- Job: stiffen the joint between an upright post and the level bar on top of it, so that a photocell on the bar keeps its aim.
- Datum: the corner where the post's side face meets the bar's underside. One piece goes on each side of the post.
- Post: hollow section, 50 mm wide and 30 mm deep, 2 mm wall.
- Bar: 30 x 30 mm hollow section, 2 mm wall, its faces flush with the post's.
- Load: photocell and stalk, under 1 kg together, 249 mm out from the post's face on the longer side.
- Indoors, dry and dusty.
- 80 a year.

The load is under 10 N, so its moment at the post is below 2.5 N m. Stiffness matters here, not strength. A flat triangle in the middle of the 30 mm faces does the job without folds.

I make it 50 mm along each leg and 3 mm thick, laser-cut from S235, which welds to the post and bar. Both outer tips are cut off square at 8 mm. A sharp tip would burn away at the end of the weld; a blunt one gives the bead somewhere to stop. The long edge runs at 45 degrees between them. The inner corner is cut off at 45 degrees, 6 mm along each leg. A sharp one would land on the weld that joins the post's side face to the bar, and a 3 mm fillet there would hold the piece about 1.5 mm off both faces. The cut clears that fillet by about 2 mm and leaves 44 mm of each leg to weld. The piece is the same on both sides of the post, so there is only one shape to cut. It is powder coated with the weldment.

The part in build123d (millimetres):

```python
"""Tee gusset. The corner between post and bar lies at the origin."""

from build123d import *

TEE_GUSSET = 50
TEE_SNIPE = 6  # clears the weld between post and bar
WAYS = {"x": Vector(1, 0, 0), "y": Vector(0, 1, 0), "z": Vector(0, 0, 1)}


def level(axis, at):
    """The sketch plane square to an axis. Its coordinates are (y, z), (x, z) or (x, y)."""
    return {"x": Plane.YZ.offset(at), "y": Plane.XZ.offset(-at), "z": Plane.XY.offset(at)}[axis]


def around(middle, size):
    return middle - size / 2, middle + size / 2


def outline(points):
    """A polygon; a third number rounds that corner."""
    with BuildSketch() as sketch:
        Polygon(*[p[:2] for p in points], align=None)
        for u, v, r in (p for p in points if len(p) > 2 and p[2]):
            fillet(sketch.vertices().sort_by_distance((u, v, 0))[0], r)
    return sketch.sketch


def plate(axis, span, points, mode=Mode.ADD):
    extrude(level(axis, min(span)) * outline(points), abs(span[1] - span[0]), dir=WAYS[axis], mode=mode)


with BuildPart() as p:
    plate("y", around(0, 3), [(TEE_SNIPE, 0), (TEE_GUSSET, 0), (TEE_GUSSET, -8), (8, -TEE_GUSSET), (0, -TEE_GUSSET), (0, -TEE_SNIPE)])

result = p.part
```
